Something has to keep the eye lens in its holder, on both sides of a binocular, so 100,000 a year. Take the top of the lens's rim as zero.

The lens is 20 mm in diameter and must keep 18 mm clear; inside that, its face bulges up 1 mm. The holder has an internal 22 x 0.5 thread from −0.2 mm to +2.5 mm, where it ends. Nothing should stand above the holder, since a rubber eyecup and an eye come next. The piece is fitted once in the factory with a flat tool and may be removed for repair. The lens weighs 3 g, and jolts reach 5 g, so the load is about 0.15 N.

The load is negligible, so fit and access decide the shape. A plain threaded ring presses evenly round the rim and comes out again for repair. It is cut from 6061 aluminium tube and anodised.

The bore is 18 mm, so the ring covers 1 mm of the lens's rim all round and none of the clear area. The outside carries the 22 x 0.5 thread over the full height. At 2.5 mm high it ends flush with the holder, uses all the thread above the lens, and stands 1.5 mm above the bulge of the glass, which protects it from a flat tool or a cloth.

Two notches across the top, 1.6 mm wide and 0.6 mm deep, take a ring spanner. They stay above the bulge, so the tool cannot reach the glass.

CAD program (FreeCAD, mm):

```python
"""Eye lens ring."""

import FreeCAD as App
import Part
from FreeCAD import Vector

EYE_LENS_D = 20
EYE_RING_THREAD = 22
EYE_RING_H = 2.5

ring = Part.makeCylinder(EYE_RING_THREAD / 2, EYE_RING_H).cut(
    Part.makeCylinder((EYE_LENS_D - 2) / 2, EYE_RING_H)
)

# Spanner slot across the top face
slot = Part.makeBox(
    EYE_RING_THREAD + 2, 1.6, 1.2,
    Vector(-(EYE_RING_THREAD + 2) / 2, -1.6 / 2, EYE_RING_H - 1.2 / 2),
)

result = ring.cut(slot)
Part.show(result)
```
